- The upper arm of a 45 kg robot: it joins shoulder to elbow and hides the cable conduit. 600 a year.
- Datum: shoulder axis along y, y = 0 in the arm's middle plane, z toward the elbow. The link stands on the −y side.
- Shoulder reducer: output 280 mm across, face at y = −100; twelve M16 bolts on a 210 mm circle come through it from the far side. Grease must stay in.
- The foot turns in a housing of 250 mm inside radius, which ends at y = −120.
- Elbow reducer: axis at z = 850, output 256 mm across, face at y = −140, thirty M10 threads on a 232 mm circle.
- Conduit, 59 mm across: enters at the foot and leaves beside the elbow. Its bracket hangs inside the outer wall on four M8 screws, at x = ±42 and z = 262 and 327.
- A stop strip is screwed to the foot: four M10 at 225 mm from the shoulder axis, face at y = −123.
- Zeroing: a sprung pin in the shoulder housing needs a notch 245 mm from the shoulder axis, at y = −40; one in the forearm needs a notch at z = 655, y = −124.
- Stops: 39 kN at 218 mm from the shoulder axis, 25 kN at 228 mm from the elbow axis.
- The shoulder motor lifts this part, so mass counts.

The shoulder stop sets the load: 39 kN × 0.218 m = 8.5 kNm. With the forearm hung beside the link there is twisting too, so the trunk is a closed box. A hollow shape this large, 600 times a year, suits sand casting with cores. A356-T6 weighs 2.6 times less than iron.

The box is 245 mm deep with 12 mm walls. It tapers from 400 mm wide at the shoulder to 254 mm under the head. Just below the head its section modulus is about 650 cm³, so even the full 8.5 kNm would give only 13 MPa there. Foot and head are scooped open for the conduit; their strength is to be tested.

The foot is 490 mm across, 5 mm clear of the housing all round. It has twelve M16 threads and a face groove on each side of them for O-rings. At the head thirty M10 screws pass through a ring 92 mm deep. Both reducer seats are milled in one set-up, which keeps the axes parallel. A heel and a block carry the stop buffers. The flange is cast to y = −126, which leaves 3 mm to mill off for the stop strip; with only 1 mm, cast skin could stay under the strip. The other 2 mm run all round and weigh about a quarter of a kilogram.

The model, in build123d:

```python
"""Link."""

from collections import namedtuple
from functools import cache
from math import acos, cos, radians, sin, tan
from build123d import *

X, Y, Z = Vector(1, 0, 0), Vector(0, 1, 0), Vector(0, 0, 1)
Holes = namedtuple("Holes", "plane spots d depth tap sink ream through lead", defaults=(0, None, False, False, 0))
Seat = namedtuple("Seat", "plane d height inner fit ramp", defaults=(0, False, 0))
Flat = namedtuple("Flat", "plane corners height")
BoltCircle = namedtuple("BoltCircle", "count d thread first")
Reducer = namedtuple("Reducer", "length nose output body flange flange_from flange_to case_bolts output_bolts bore race o_ring hub", defaults=(0,))


def facing(origin, way, across=None):
    """The plane at origin whose normal is way."""
    return Plane(origin, across or (Y if abs(Vector(way).X) > 0.99 else X), way)


def at_spot(plane, spot, height=0):
    return Plane(plane.from_local_coords((*spot, height)), plane.x_dir, plane.z_dir)


def backward(plane, offset=0):
    """The plane at that offset, looking the other way."""
    return Plane(plane.offset(offset).origin, plane.x_dir, -plane.z_dir)


def seen_from(frame, plane):
    return Plane(frame.location.inverse() * plane.location)


def polar(r, angle):
    return (r * cos(radians(angle)), r * sin(radians(angle)))


def swung(corners, angle):
    """Corners or spots turned about the origin."""
    c, s = polar(1, angle)
    return [(u * c - v * s, u * s + v * c, *r) for u, v, *r in corners]


def radial(centre, r, angle):
    """The plane that looks outward from a level cross axis, so many degrees above forward."""
    way = Vector(cos(radians(angle)), 0, sin(radians(angle)))
    return facing(centre + way * r, way, Y)


def ring_of(bolts):
    return [polar(bolts.d / 2, bolts.first + 360 * k / bolts.count) for k in range(bolts.count)]


def grid(us, vs):
    return [(u, v) for u in us for v in vs]


def oblong(u0, u1, v0, v1, r=0):
    return [(u0, v0, r), (u1, v0, r), (u1, v1, r), (u0, v1, r)]


def sector(r0, r1, a0, a1, corner=0):
    """Corners of a ring sector; rounded corners lie beyond its angles."""
    def end(r, a, way):
        return (*(p + q for p, q in zip(polar(r, a), polar(corner, a + 90 * way))), corner)

    def arc(r):
        count = 1 + int((a1 - a0) // 180)
        half = (a1 - a0) / count / 2
        return [(*polar(r / cos(radians(half)), a0 + (2 * k + 1) * half), r) for k in range(count)]

    return [end(r0, a0, -1), end(r1, a0, -1), *arc(r1), end(r1, a1, 1), end(r0, a1, 1), *reversed(arc(r0))]


PAD = 20
SHOULDER_HEIGHT, SHOULDER_OFFSET = 815, 350
LINK = 850
SHOULDER = Vector(SHOULDER_OFFSET, 0, PAD + SHOULDER_HEIGHT)
STOCK = 3  # on the cast faces that are milled
DRAFT = 2
PITCH = {3: 0.5, 4: 0.7, 5: 0.8, 6: 1, 8: 1.25, 10: 1.5, 12: 1.75, 16: 2, 20: 2.5}
CLEAR = {3: 3.4, 4: 4.5, 5: 5.5, 6: 6.6, 8: 9, 10: 11, 12: 13.5, 16: 17.5, 20: 22}  # ISO 273 medium
DRILL_POINT = 118
LARGEST_BORED, PILOT_PLAY = 100, 0.02  # larger pilots are circle-milled to the middle of H7
RAMP_ANGLE = 30
GAUGE_REACH, GAUGE_LONG_REACH, GAUGE_GAP = 36, 100, 2.5  # from a gauge's seat, and from its pin at rest, to the notched face
NOTCH_D, NOTCH_LAND = 8, 0.2


def notch(gauge, reach=GAUGE_REACH):
    """The cone that a drill's point leaves under a gauge."""
    return Holes(gauge.offset(GAUGE_GAP - reach), [(0, 0)], NOTCH_D, GAUGE_GAP + NOTCH_LAND)


MAIN_REDUCER = Reducer(140, 8, 280, 328, 370, 58, 88, BoltCircle(16, 348, 12, 11.25), BoltCircle(12, 210, 16, 15), 52, 18, (323, 3))
ELBOW_REDUCER = Reducer(102, 26, 256, 296, 350, 70, 88, BoltCircle(24, 324, 10, 7.5), BoltCircle(30, 232, 10, 6), 52, 14, (291, 3))
O_RING = (135, 3)
GROOVE_WIDTH, GROOVE_DEPTH = 4, 2.4  # in a face, for a 3 mm cord
OUTPUT_RINGS = {"Inner output seal": (177, 3), "Outer output seal": (247, 3)}  # on both sides of the through bolts of A2
A2_Y = -100  # output face of the shoulder reducer
HOUSING_LUGS = [(57, 266, [(0, -92), (11, -92, 8), (26, 90, 16), (0, 90)]), (-29, 274, [(0, -105), (17, -105, 14), (30, -40, 60), (33, 85, 14), (0, 85)])]
HEEL_ANGLE, CRASH_R, CRASH_Y, CRASH_SPREAD, CRASH_BUFFER = HOUSING_LUGS[0][0], 218, -57, 18.5, (50, 60, 8, 5)
SHOE = (60, 30, 6)
SHOE_SCREW_AT = 19
A2_GAUGE = radial(SHOULDER - Y * 40, 281, HEEL_ANGLE)
LINK_OUTER, LINK_PARTING, LINK_INNER, LINK_WALL = -395, -315, -150, 12
LINK_HEEL = [(-170, 60, 114, 106), (-127, 85, 158, 150), (-85, 102, 183, 174), (-42, 112, 197, 187)]
LINK_ROWS = [(0, 116, 200, 190), (630, 54, 127, 116), (LINK - 20, 68, 146, 140)]
LINK_CORNERS = (26, 16, 26)
HEAD_R, HEAD_OUTER, HEAD_SEAT, HEAD_INNER, HEAD_RECESS = 152, -262, -232, -118, 270
A3_Y = -140  # output face of the elbow reducer
HEAD_SCOOP = [(-410, 618), (-372, 648, 150), (-305, 735, 300), (HEAD_OUTER - 1, 835, 200), (HEAD_OUTER - 1, 1020), (-410, 1020)]
FOOT_SCOOP = [(-410, 36), (-335, 18, 200), (-250, -52, 400), (-160, -150, 40), (-158, -260), (-410, -260)]
FOOT_R, FOOT_FACE, FOOT_BACK = 245, -126, -96
LINK_FOOT = [(0, FOOT_BACK + STOCK), (FOOT_R - 1, FOOT_BACK + STOCK, 3), (FOOT_R, FOOT_FACE, 4), (209, FOOT_FACE, 14), (178, -240), (0, -240)]
DOME = [(0, -150), (165, -150), (150, -195, 60), (70, -240, 130), (0, -240)]
DOME_ROOM = [(0, -80), (80, -80), (80, -151), (131, -151, 6), (139, -189, 30), (67, -229, 120), (0, -229)]
FOOT_GROOVE = [(158, -80), (194, -80), (190, -143, 8), (162, -143, 8)]
WINDOW_Z = 422
WINDOW = (96, 108)
DARK_PLATE = (120, 132)
LABEL_PAD = [(-100, 52, 6), (100, 52, 6), (90, 166, 6), (-90, 166, 6)]
SADDLE_Z, SADDLE_SCREW, SADDLE_BOSS_D, SADDLE_BOSS = (262, 327), 42, 26, 4
STRIP_R = (205, 245)
STRIP_ANGLES = (-98, -38)
STRIP_FACE = facing((0, FOOT_FACE + STOCK, 0), -Y)
STRIP_SPOTS = [polar(sum(STRIP_R) / 2, a) for a in (-86, -74, -62, -50)]
BUFFER_D = 40
BUFFER_LENGTH = 40
ELBOW_STOP_R, ELBOW_STOP_Y, ELBOW_STOP_ANGLE = 228, -120, 24
ELBOW_BLOCK_END = ELBOW_STOP_Y + BUFFER_D / 2 + 2
HEAD_PAD, HEAD_PAD_OUTLINE = radial(Vector(0, -216, LINK), HEAD_R, -17), oblong(-32, 32, -13, 13, 8)
HEEL_TO, NOTCH_PAD = -28, 13
HEEL = [spot for s in (1, -1) for spot in swung([(CRASH_R + side * CRASH_BUFFER[0] / 2, -s * (CRASH_BUFFER[1] / 2 + SHOE[2] - STOCK)) for side in (s, -s)],
                                                HEEL_ANGLE + s * CRASH_SPREAD)]
A3_AXIS = facing(Z * LINK, Y)
A3_GAUGE = facing((0, -24, -195), Y)  # from the elbow axis; this gauge sits in the forearm


def tangential(centre, r, angle, sense):
    """The plane that looks along a circle round a level cross axis."""
    return radial(radial(centre, r, angle).origin, 0, angle + 90 * sense)


ELBOW_STOPS = [tangential(Vector(0, ELBOW_STOP_Y, LINK), ELBOW_STOP_R, s * ELBOW_STOP_ANGLE - 90, s).offset(-BUFFER_LENGTH) for s in (1, -1)]
HEEL_STOPS = [tangential(Y * CRASH_Y, CRASH_R, HEEL_ANGLE + s * CRASH_SPREAD, s).offset(-CRASH_BUFFER[1] / 2) for s in (1, -1)]
SHOES = [facing(stop.offset(-SHOE[2]).origin + Y * (HEEL_TO - CRASH_Y), Y, stop.z_dir) for stop in HEEL_STOPS]
SHOE_SCREW = [(SHOE[2] - SHOE_SCREW_AT, 0)]
A2_NOTCH, A3_NOTCH = seen_from(Plane(SHOULDER), A2_GAUGE).offset(-GAUGE_REACH), seen_from(Plane(-Z * LINK), A3_GAUGE).offset(-GAUGE_LONG_REACH)
LINK_HOLES = {
    "A2 output": Holes(facing(Y * A2_Y, Y), ring_of(MAIN_REDUCER.output_bolts), 16, 41, 37.5),
    "A3 output": Holes(backward(A3_AXIS, HEAD_SEAT), ring_of(ELBOW_REDUCER.output_bolts), CLEAR[10], A3_Y - HEAD_SEAT, through=True),
    "strip": Holes(STRIP_FACE, STRIP_SPOTS, 10, 30, 30, through=True),
    "saddles": Holes(facing((0, LINK_OUTER - SADDLE_BOSS, 0), -Y), grid((-SADDLE_SCREW, SADDLE_SCREW), SADDLE_Z), CLEAR[8], LINK_WALL + SADDLE_BOSS, sink=(16, 1), through=True),
    **{f"buffer {k}": Holes(plane, [(0, 0)], 8, 21, 17) for k, plane in enumerate(ELBOW_STOPS)},
    **{f"shoe {k}": Holes(plane, SHOE_SCREW, 8, 21, 17) for k, plane in enumerate(SHOES)},
    "extras": Holes(backward(A3_AXIS, HEAD_SEAT - STOCK), [(18, -16), (26, -39), (1, -61)], 8, 13, 13, through=True),
    "A2 notch": notch(A2_NOTCH, 0), "A3 notch": notch(A3_NOTCH, 0),
}
LINK_SEATS = [Seat(facing(Y * FOOT_BACK, Y), 330, STOCK, 156), Seat(facing(Y * A2_Y, Y), MAIN_REDUCER.output, FOOT_BACK - A2_Y, 156, True),
              Seat(A3_AXIS.offset(A3_Y), ELBOW_REDUCER.output, HEAD_INNER - A3_Y, 202, True), Seat(LINK_HOLES["A3 output"].plane, 256, STOCK, 208), Seat(A3_NOTCH, 30, STOCK)]
LINK_FLATS = [Flat(STRIP_FACE, sector(STRIP_R[0] - 1, STRIP_R[1] + 12, STRIP_ANGLES[0] - 9, STRIP_ANGLES[1] + 9, 11), 24),
              Flat(facing(A2_NOTCH.origin - Y * (NOTCH_PAD + 1), Y, A2_NOTCH.z_dir), oblong(0, 26, -28, 28, 11), 2 * NOTCH_PAD),
              Flat(facing(Y * HEEL_TO, Y, A2_NOTCH.z_dir), oblong(CRASH_R - 34, CRASH_R + 34, -56, 56, 11), STOCK),
              *(Flat(shoe.offset(SHOE[2] - SHOE[0] - 1), oblong(0, 26, -38, 38, 11), SHOE[0] - SHOE[2] + 1) for shoe in SHOES)]


def outline(corners):
    """A closed wire through corners (u, v), or (u, v, radius) where they are rounded."""
    points = [Vector(c[0], c[1]) for c in corners]
    ends, edges = [], []
    for k, (corner, p) in enumerate(zip(corners, points)):
        r = corner[2] if len(corner) > 2 else 0
        a, b = (points[k - 1] - p).normalized(), (points[(k + 1) % len(points)] - p).normalized()
        half = acos(max(-1, min(1, a.dot(b)))) / 2
        reach = r / tan(half)
        ends.append((p + a * reach, p + (a + b).normalized() * (r / sin(half) - r) if r else None, p + b * reach))
    for k, (start, middle, end) in enumerate(ends):
        following = ends[(k + 1) % len(ends)][0]
        if middle:
            edges.append(Edge.make_three_point_arc(start, middle, end))
        if (following - end).length > 1e-6:
            assert (following - end).dot(points[(k + 1) % len(ends)] - points[k]) > 0, f"the radius at {corners[k]} is too large"
            edges.append(Edge.make_line(end, following))
    return Wire(edges)


def inset(corners, by):
    """The outline with every side moved inward."""
    points = [Vector(c[0], c[1]) for c in corners]
    sense = 1 if sum(p.cross(q).Z for p, q in zip(points, points[1:] + points[:1])) > 0 else -1
    moved = []
    for k, (corner, p) in enumerate(zip(corners, points)):
        a, b = (p - points[k - 1]).normalized(), (points[(k + 1) % len(points)] - p).normalized()
        q = p + Z.cross(a + b) * (sense * by / (1 + a.dot(b)))
        r = corner[2] if len(corner) > 2 else 0
        moved.append((q.X, q.Y, r and max(r - by * (1 if a.cross(b).Z * sense > 0 else -1), 0.5)))
    return moved


def turned(profile, plane=Plane.XY, mode=Mode.ADD):
    """Revolves corners (radius, height) about the plane's normal."""
    section = Plane(plane.origin, plane.x_dir, -plane.y_dir) * Face(outline(profile))
    return revolve(section, Axis(plane.origin, plane.z_dir), mode=mode)


def disc(d, start, end, plane=Plane.XY, mode=Mode.ADD, bore=0):
    return turned([(bore / 2, start), (d / 2, start), (d / 2, end), (bore / 2, end)], plane, mode)


def slab(corners, start, end, plane=Plane.XY, mode=Mode.ADD, draft=0, edge=0):
    """Extrudes an outline from start to end; it narrows by the draft, and its far edge is rounded."""
    foot = plane.offset(start) * outline(corners)
    if draft:
        solid = Solid.make_loft([foot, plane.offset(end) * outline(inset(corners, abs(end - start) * tan(radians(draft))))], True)
    else:
        solid = Solid.extrude(Face(foot), plane.z_dir * (end - start))
    if edge:
        solid = solid.fillet(edge, solid.edges().group_by(Axis(plane.origin, plane.z_dir * (end - start)))[-1])
    add(solid, mode=mode)


def drill_size(holes):
    """The drill before tap or reamer."""
    if holes.tap:
        return holes.d - PITCH[holes.d]
    return round(holes.d) - 0.25 if holes.ream else holes.d


def drill(*patterns):
    """Cuts hole patterns: counterbore, thread or reamed length, and the drill's own depth and point."""
    tools = []
    for h in patterns:
        r, core = h.d / 2, drill_size(h) / 2
        top = h.lead + 0.5
        profile = [(0, top), (h.sink[0] / 2, top), (h.sink[0] / 2, -h.sink[1]), (r, -h.sink[1])] if h.sink else [(0, top), (r, top)]
        if h.through:
            profile += [(r, -h.depth - 1), (0, -h.depth - 1)]
        else:
            full, end = h.tap or h.depth, h.depth + h.ream
            profile += [(r, -full), (core, -full)] * (core < r) + [(core, -end), (0, -end - core / tan(radians(DRILL_POINT / 2)))]
        tool = Solid.revolve(Plane.XZ * Face(outline(profile)), 360, Axis.Z)
        tools += [at_spot(h.plane, spot).location * tool for spot in h.spots]
    add(tools, mode=Mode.SUBTRACT)


LEAD_IN = 0.5


def seat_size(seat):
    return seat.d + PILOT_PLAY * (seat.fit and seat.d > LARGEST_BORED)


def groove_middle(o_ring):
    return sum(o_ring) + 0.6


def face_groove(plane, o_ring=O_RING):
    """For an O-ring, sunk below the plane."""
    disc(groove_middle(o_ring) + GROOVE_WIDTH, -GROOVE_DEPTH, 0, plane, Mode.SUBTRACT, groove_middle(o_ring) - GROOVE_WIDTH)


def machine(*cuts):
    """Cuts seats and flats; a seat that fits has a lead-in."""
    for cut in cuts:
        if isinstance(cut, Flat):
            slab(cut.corners, 0, cut.height + 0.5, cut.plane, Mode.SUBTRACT)
        else:
            r, top = seat_size(cut) / 2, cut.height + 0.5
            lead, slope = (cut.ramp, tan(radians(RAMP_ANGLE))) if cut.ramp else (LEAD_IN, 1)
            mouth = [(r, cut.height - lead), (r + (lead + 0.5) * slope, top)] if cut.fit else [(r, top)]
            turned([(cut.inner / 2, 0), (r, 0), *mouth, (cut.inner / 2, top)], cut.plane, Mode.SUBTRACT)


SIDE_VIEW = facing((0, 0, 0), -Y)  # u is x, v is z, and heights count toward -y


def link_body(wall=0):
    """The link's six-sided trunk, or the room inside a wall."""
    sections = []
    for z, *halves in LINK_HEEL + LINK_ROWS:
        side = list(zip(halves, (LINK_OUTER, LINK_PARTING, LINK_INNER), LINK_CORNERS))
        sections.append(Plane.XY.offset(z) * outline(inset(side + [(-x, y, r) for x, y, r in reversed(side)], wall)))
    return Solid.make_loft(sections[:len(LINK_HEEL) + 1]) + Solid.make_loft(sections[len(LINK_HEEL):], True)


@cache
def link_casting():
    axis, face = facing((0, 0, 0), Y), facing(Y * LINK_OUTER, -Y)
    with BuildPart() as link:
        # Trunk, foot and head.
        add(link_body())
        turned(LINK_FOOT, axis)
        turned([(0, HEAD_INNER), (HEAD_R - 2, HEAD_INNER, 4), (HEAD_R, HEAD_OUTER, 6), (0, HEAD_OUTER)], A3_AXIS)
        # Cable way, scooped open at foot and head.
        for scoop in (HEAD_SCOOP, FOOT_SCOOP):
            slab(scoop, -260, 260, Plane.YZ, Mode.SUBTRACT)
        add(link_body(LINK_WALL), mode=Mode.SUBTRACT)
        disc(HEAD_RECESS, HEAD_OUTER - 5, HEAD_SEAT + 10, A3_AXIS, Mode.SUBTRACT)
        turned([(0, HEAD_INNER - 5), (HEAD_R - 9, HEAD_INNER - 5), (HEAD_R - 9, HEAD_SEAT - STOCK, 5), (0, HEAD_SEAT - STOCK)], A3_AXIS)
        turned([(0, HEAD_INNER), (104, HEAD_INNER), (103, HEAD_SEAT + 10, 12), (0, HEAD_SEAT + 10)], A3_AXIS, Mode.SUBTRACT)
        turned(DOME, axis)
        for room in (DOME_ROOM, FOOT_GROOVE):
            turned(room, axis, Mode.SUBTRACT)
        # Outer face: core window in its frame, saddle bosses, label pad.
        window = at_spot(face, (0, WINDOW_Z))
        slab(oblong(-DARK_PLATE[0] / 2 - 5, DARK_PLATE[0] / 2 + 5, -DARK_PLATE[1] / 2 - 5, DARK_PLATE[1] / 2 + 5, 16), -4, 3, window, draft=10)
        slab(oblong(-WINDOW[0] / 2, WINDOW[0] / 2, -WINDOW[1] / 2, WINDOW[1] / 2, 14), -LINK_WALL - 1, 4, window, Mode.SUBTRACT)
        slab(LABEL_PAD, -2, 2, face, draft=15)
        slab(HEAD_PAD_OUTLINE, -6, 6, HEAD_PAD, draft=10, edge=4)
        for spot in LINK_HOLES["saddles"].spots:
            turned([(0, -2), (SADDLE_BOSS_D / 2 + 1, -2), (SADDLE_BOSS_D / 2 - 1, SADDLE_BOSS, 2), (0, SADDLE_BOSS)], at_spot(face, spot))
        # Heel and block for the buffers, and the pad for the A2 zeroing notch.
        slab(HEEL, -FOOT_BACK, -HEEL_TO - STOCK, SIDE_VIEW, edge=2)
        reach = [plane.from_local_coords((0, side * (BUFFER_D / 2 + 2))) for plane in ELBOW_STOPS for side in (-1, 1)]
        slab([(p.X, p.Z, 2) for p in reach], -LINK_INNER + 4, -ELBOW_BLOCK_END, SIDE_VIEW, edge=2)
        slab(oblong(-NOTCH_PAD, NOTCH_PAD - 4, -NOTCH_PAD, NOTCH_PAD, 4), -12, STOCK, A2_NOTCH)
        # The A3 notch's post stands free of the buffers' block, on a rib from the head.
        foot = LINK_INNER - A3_NOTCH.origin.Y
        disc(44, foot, 30, A3_NOTCH, Mode.SUBTRACT)
        turned([(0, foot - 2), (12, foot - 2), (11, STOCK), (0, STOCK)], A3_NOTCH)
        slab(oblong(-8, 8, -52, 0), foot - 2, -4, A3_NOTCH, draft=DRAFT)
    return link.part


with BuildPart() as link:
    add(link_casting())
    machine(*LINK_SEATS, *LINK_FLATS)
    for o_ring in OUTPUT_RINGS.values():
        face_groove(LINK_HOLES["A2 output"].plane, o_ring)
    drill(*LINK_HOLES.values())

result = link.part
```
